Fixed foot of a six-axis robot arm; 60 a year. Datum: centre of the mounting face, x forward, z up.

- Below: a plate with M20 threads at x ±225, y ±232, 10 mm dowels at y ±245, and a 300 mm hole in its middle. Beams stand at y ±320.
- Above: a reducer's fixed face, 240 mm across, at z = 135, with twelve M12 threads on a 200 circle. A 12 mm pin at x = −100 clocks it, and old grease leaves it at x = 87, y = −50. Its turning case is 290 mm across down to z = 152, with a 370 mm flange above z = 208.
- Middle: an 80 mm tube guards the cables on their way up through the reducer. It is held from below by a 120 mm flange with four M6 screws on a 102 circle. An M6 screw at x = −75 earths the base.
- Behind: a socket panel, 360 × 128 mm, centred at x = −380, z = 68. Six cables, up to 20 mm thick, go from it in one loose turn to the middle.
- Stop: a 40 mm pin circles at radius 228 down to z = 145. It pushes a 40 mm wide lever, pivoted at x = −352, z = 142, which must be backed at ±23.5° against 66 kN.
- Loads: 5.8 kN m tilting, 4.5 kN m torque.
- Hoisting by four M16 eye bolts; splashed with water.

The base is a hollow pot with a shelf, a cable box behind it and two stop lugs. That shape suits a sand casting round a core, and 60 a year doesn't pay for a die. Cast iron is stiff, and its weight does no harm at the foot.

The foot is 535 × 550 × 28 mm and clears each beam by 45 mm. From it a cone with a wall of 12.5 to 20 mm rises to z = 204, 4 mm under the turning flange. A 24 mm shelf carries the reducer. Its M12 screws go in from below, where the hollow leaves room for them and for the cable turn.

The cable box is 140 mm high, so the stop pin passes 5 mm over it. Behind the lever's two end positions stand lugs 45 mm thick, with milled faces, so the blow goes flat into them and on into the box's roof, which is 26 mm thick.

Two 8 mm holes drain the trough round the reducer. The machined ring in it lies at z = 139. Holes just over the trough's cast floor would drain it only down to z = 143, and 4 mm of water would stay over the reducer's joint and could creep in toward the screws. So the holes lie at z = 128 and run 70 mm in, and a 7 mm well leads down into each from the ring. That leaves 7 mm of iron between hole and ring, and 10 mm between hole and cast floor, where a hole at z = 137, straight into the ring, would leave 1 mm. Four bosses on the foot take the eye bolts.

The part in CadQuery (millimetres):

```python
"""Base."""

import math
import cadquery as cq

SLIP = 0.02  # the play of a ground or reamed fit that goes together by hand
SEAT = 0.03  # comes off a bore that takes a dowel
LEAD = 0.8  # lead-in of bores and spigots
EDGE_BREAK = 0.5  # on the cut edges of pieces that are too large to tumble
STOCK = 3  # on the machined faces of castings
DRAFT = 1.5
LEAN = 0.02  # the draft of a flat facet, as a slope
PITCH = {6: 1}
CLEAR = {6: 6.6, 12: 13.5, 20: 22}
DOWEL_L = {12: 28}  # a diamond pin stands out by its diameter
OUTLET = 8
PORT_PITCH = 1
PORT_THREAD = {6: 8, 8: 11}
J1_BODY_D, J1_CARRIER_D = 290, 240
J1_CARRIER = (12, 12, 200, 15)  # screws on a bolt circle: size, count, circle, start
RECESS = 4  # the reducer's carrier, which is its fixed part here, stands this deep in the shelf
PIN_ANGLE = 180  # that pilot centres it, and one diamond pin on its screws' circle clocks it
J1_DRAIN = (100, 30)
BASE_L, BASE_W, BASE_FOOT, BASE_CORNER = 535, 550, 28, 45
BASE_BOLTS, BOLT_SEAT, BOLT_SEAT_D = (450, 464), 26, 44
BASE_DOWELS, BASE_DOWEL_D, BASE_TOOLING = [(0, 245), (0, -245)], 10, (6, 4, 324, 45)
BASE_R, COLLAR_R, COLLAR_TOP, BASE_WALL = 208, 191, 204, 13
SHELF_UNDER, SHELF_TOP, SHELF_FACED = 111, 135, 230
EYE_BOLTS, EYE_BOSS_D, EYE_SEAT = (300, 470), 44, 40  # four slings hoist the arm by these
TROUGH_DRAIN = (8, 128)  # diameter and height of a hole on each side, which drains the trough round the J1 reducer
TROUGH_WELLS, TROUGH_WELL = [(0, 132.5), (0, -132.5)], (7, 12)  # wells from the machined ring down into these holes: their places, and their diameter and depth
J1_OUTLET_Z, SHELF_TROUGH = 123, SHELF_TOP + RECESS + STOCK
BOX_X, BOX_W, BOX_H, WINDOW_W, WINDOW_H = -380, 372, 140, 308, 92
BOX_THROAT, BOX_THROAT_W = (-185, 224), 190  # where the box has narrowed, and its width there outside and inside
PANEL_Z = 68
PANEL_SCREWS = [(u, v) for u in (-168, -100, -36, 26, 96, 168) for v in (-56, 56)]
EARTH_SCREW = (-75, 0)
GUARD_D = 80
GUARD_SCREWS = (6, 4, 102, 45)
LEVER_PIVOT = -352
LEVER_W = 40
LEVER_Z = 142
LEVER_SWING = 23.5
PIVOT_SCREW = (20, 30, 16, 22)
PIVOT_BOSS_D = 50
PIVOT_SUNK = 9.5
STOP_LUG, STOP_LUG_T, STOP_LUG_TOP = (55, 115), 45, 164  # from where to where a lug backs the lever


def polar(radius, angle):
    return radius * math.cos(math.radians(angle)), radius * math.sin(math.radians(angle))


def circle(ring):
    size, count, diameter, start = ring
    return [polar(diameter / 2, start + 360 * k / count) for k in range(count)]


def grid(width, height):
    return [(u * width / 2, v * height / 2) for u in (-1, 1) for v in (-1, 1)]


def level(z):
    return cq.Plane.XY(origin=(0, 0, z))


def outline(points):
    """A polygon; a third number rounds that corner."""
    sketch = cq.Sketch().polygon([p[:2] for p in [*points, points[0]]])
    for x, y, radius in (p for p in points if len(p) > 2):
        sketch = sketch.reset().vertices(cq.NearestToPointSelector((x, y, 0))).fillet(radius)
    return sketch.reset()


def turned(points):
    """A solid turned about Z from a profile of (radius, z)."""
    return cq.Workplane("XZ").polyline(points).close().revolve(360, (0, 0, 0), (0, 1, 0))


def holes(body, plane, points, *stages, above=0):
    """Stepped holes down from a plane; each stage is a diameter and the depth that it reaches."""
    start = cq.Workplane(plane).workplane(offset=above)
    for diameter, depth in stages:
        body = body.copyWorkplane(start).pushPoints(points).hole(diameter, depth + above)
    return body


def tapped(body, plane, points, size, engaged):
    thread = engaged + 2 * PITCH[size]
    return holes(body, plane, points, (size, thread), (size - PITCH[size], thread + 3 * PITCH[size]))


def rim_cutter(radius, side):
    """Breaks a round edge; side is 1 on a boss or -1 round an opening."""
    return turned([(radius - side * (EDGE_BREAK + 0.5), 0.5), (radius + side, 0.5), (radius + side, -EDGE_BREAK - 1)])


def seat_cutter(faced, bore, depth, height=12):
    """A round machined face and the bore in it."""
    return turned([(0, height), (faced / 2, height), (faced / 2, 0), (bore / 2 + LEAD, 0), (bore / 2, -LEAD), (bore / 2, -depth), (0, -depth)])


def boss(diameter, root, top):
    radius = diameter / 2
    return turned([(0, root - 1), (radius + 1, root - 1), (radius - 0.5, top), (0, top)])


def on_wall(angle, z, sunk=0):
    """A plane on the outside of the base's cone that looks away from J1."""
    radius = BASE_R + (COLLAR_R - BASE_R) * (z - BASE_FOOT) / (COLLAR_TOP - BASE_FOOT) - sunk
    return cq.Plane((*polar(radius, angle), z), (0, 0, 1), (*polar(1, angle), 0))


def box_plan(width, throat_w, start, end, radius):
    """The socket box or its room from above: straight behind the panel, then narrowing."""
    side = [(start, -width / 2, radius), (BOX_X + 20, -width / 2, radius), (BOX_THROAT[0], -throat_w / 2, radius), (end, -throat_w / 2, radius)]
    return outline(side + [(x, -y, r) for x, y, r in side[::-1]])


def base_room(prints=20):
    under, inner, bore = SHELF_UNDER - STOCK, COLLAR_R - BASE_WALL, GUARD_D / 2 - STOCK
    profile = outline([
        (0, -prints), (BASE_R - BASE_WALL, -prints), (BASE_R - BASE_WALL - 8, under, 10), (bore, under), (bore, SHELF_TROUGH),
        (inner - 1, SHELF_TROUGH, 8), (inner + 1, COLLAR_TOP + prints), (0, COLLAR_TOP + prints),
    ])
    room = cq.Workplane("XZ").placeSketch(profile).revolve(360, (0, 0, 0), (0, 1, 0))
    socket_room = (
        cq.Workplane("XY", origin=(0, 0, PANEL_Z - WINDOW_H / 2))
        .placeSketch(box_plan(WINDOW_W, BOX_THROAT_W, BOX_X - 14, -140, 8))
        .extrude(WINDOW_H)
    )
    front = cq.Workplane("XY").box(20, BOX_W + 20, 2 * BOX_H + 20).translate((BOX_X - 10, 0, 0))
    return room.union(socket_room).union(front)


def at_stops(shape):
    """Places a shape from the lever's frame at both ends of its swing."""
    return shape.rotate((0, 0, 0), (0, 0, 1), LEVER_SWING).translate((LEVER_PIVOT, 0, 0)).mirror("XZ", union=True)


def stop_lug():
    def section(z):
        rise = z - BOX_H - 1
        return (STOP_LUG[1] - STOP_LUG[0]) / 2 - 2 * LEAN * rise, -STOP_LUG_T + 0.6 * rise, STOCK - 2 * LEAN * rise

    root = BOX_H - 5
    half, back, face = section(root)
    top_half, top_back, top_face = section(STOP_LUG_TOP)
    return cq.Workplane("XZ", origin=(sum(STOP_LUG) / 2 - half, LEVER_W / 2 - back, root)).wedge(
        2 * half, STOP_LUG_TOP - root, face - back,
        half - top_half, top_back - back, half + top_half, top_face - back,
        centered=False,
    )


def base_casting():
    base = (
        cq.Workplane("XY", origin=(0, 0, -STOCK))
        .placeSketch(cq.Sketch().rect(BASE_L, BASE_W).vertices().fillet(BASE_CORNER).reset())
        .extrude(BASE_FOOT + STOCK, taper=DRAFT)
    )
    profile = outline([(0, 0), (BASE_R + 20, 0), (BASE_R + 20, BASE_FOOT), (BASE_R, BASE_FOOT, 12), (COLLAR_R, COLLAR_TOP, 4), (0, COLLAR_TOP)])
    base = base.union(cq.Workplane("XZ").placeSketch(profile).revolve(360, (0, 0, 0), (0, 1, 0)))
    base = base.union(
        cq.Workplane("XY", origin=(0, 0, -STOCK))
        .placeSketch(box_plan(BOX_W, BOX_THROAT[1], BOX_X - STOCK - 4, -120, 8))
        .extrude(BOX_H + STOCK, taper=DRAFT)
    )
    base = base.union(boss(PIVOT_BOSS_D, BOX_H, LEVER_Z + STOCK).translate((LEVER_PIVOT, 0, 0)))
    for x, y in grid(*EYE_BOLTS):
        base = base.union(boss(EYE_BOSS_D, BASE_FOOT, EYE_SEAT + STOCK).translate((x, y, 0)))
    return base.union(at_stops(stop_lug())).cut(base_room())


base = base_casting()

# the machined foot and the broken lower edge of the panel's face
base = base.cut(cq.Workplane("XY").box(1000, 1000, 50).translate((0, 0, -25)))
base = base.cut(
    cq.Workplane("XZ")
    .polyline([(BOX_X + EDGE_BREAK, 0), (BOX_X - 1, 0), (BOX_X - 1, EDGE_BREAK + 1)])
    .close()
    .extrude(BOX_W / 2 + 1, both=True)
)

# the machined seats
base = base.cut(seat_cutter(J1_BODY_D, J1_CARRIER_D, RECESS).translate((0, 0, SHELF_TOP + RECESS)))
base = base.cut(seat_cutter(SHELF_FACED, GUARD_D, SHELF_TOP - SHELF_UNDER + 1).mirror("XY").translate((0, 0, SHELF_UNDER)))
base = base.cut(seat_cutter(PIVOT_BOSS_D + 4, PIVOT_SCREW[0] + SLIP, PIVOT_SUNK).translate((LEVER_PIVOT, 0, LEVER_Z)))
base = base.cut(cq.Workplane(level(EYE_SEAT)).pushPoints(grid(*EYE_BOLTS)).circle(EYE_BOSS_D / 2 + 2).extrude(12))
base = holes(base, level(BASE_FOOT), grid(*BASE_BOLTS), (BOLT_SEAT_D, BASE_FOOT - BOLT_SEAT), (CLEAR[20], BASE_FOOT))

# the round edges of the bosses and bolt seats
base = base.cut(rim_cutter((PIVOT_BOSS_D - 1) / 2, 1).translate((LEVER_PIVOT, 0, LEVER_Z)))
for x, y in grid(*EYE_BOLTS):
    base = base.cut(rim_cutter((EYE_BOSS_D - 1) / 2, 1).translate((x, y, EYE_SEAT)))
for x, y in grid(*BASE_BOLTS):
    base = base.cut(rim_cutter(BOLT_SEAT_D / 2, -1).translate((x, y, BASE_FOOT)))

base = holes(base, level(BASE_FOOT), BASE_DOWELS, (BASE_DOWEL_D + SLIP, BASE_FOOT))
base = holes(base, level(EYE_SEAT), grid(*EYE_BOLTS), (16, EYE_SEAT))
base = holes(base, level(SHELF_TOP + 12), circle(BASE_TOOLING), (CLEAR[BASE_TOOLING[0]], 45))

under, shelf = cq.Plane((0, 0, SHELF_UNDER), (1, 0, 0), (0, 0, -1)), level(SHELF_TOP)
panel = cq.Plane((BOX_X, 0, PANEL_Z), (0, 1, 0), (-1, 0, 0))
carrier_size, _, carrier_circle, _ = J1_CARRIER
base = holes(base, under, circle(J1_CARRIER), (CLEAR[carrier_size], SHELF_TOP - SHELF_UNDER))
# the reamed seat of the diamond pin that clocks the reducer's carrier
base = holes(base, shelf, [polar(carrier_circle / 2, -PIN_ANGLE)], (carrier_size - SEAT, DOWEL_L[carrier_size] - carrier_size))
base = tapped(base, under, [*circle(GUARD_SCREWS), EARTH_SCREW], GUARD_SCREWS[0], 12)
base = tapped(base, panel, PANEL_SCREWS, 6, 12)

# the well leads from the carrier's face down to the outlet
base = holes(base, shelf, [polar(J1_DRAIN[0], -J1_DRAIN[1])], (OUTLET - PORT_PITCH, SHELF_TOP - J1_OUTLET_Z + 4))
base = holes(base, on_wall(-J1_DRAIN[1], J1_OUTLET_Z, sunk=0.5), [(0, 0)], (OUTLET, PORT_THREAD[OUTLET]), (OUTLET - PORT_PITCH, 97), above=1)
for angle in (-90, 90):
    base = holes(base, on_wall(angle, TROUGH_DRAIN[1]), [(0, 0)], (TROUGH_DRAIN[0], 70), above=1)
base = holes(base, level(SHELF_TOP + RECESS), TROUGH_WELLS, TROUGH_WELL, above=1)
base = holes(base, level(LEVER_Z - PIVOT_SUNK), [(LEVER_PIVOT, 0)], PIVOT_SCREW[2:])

# the lugs' milled faces
base = base.cut(at_stops(
    cq.Workplane("XY")
    .box(STOP_LUG[1] - STOP_LUG[0] + 2, STOCK + 1, 2 * (STOP_LUG_TOP - BOX_H), centered=(True, False, False))
    .translate((sum(STOP_LUG) / 2, LEVER_W / 2 - STOCK - 1, BOX_H + 1))
))

result = base
```
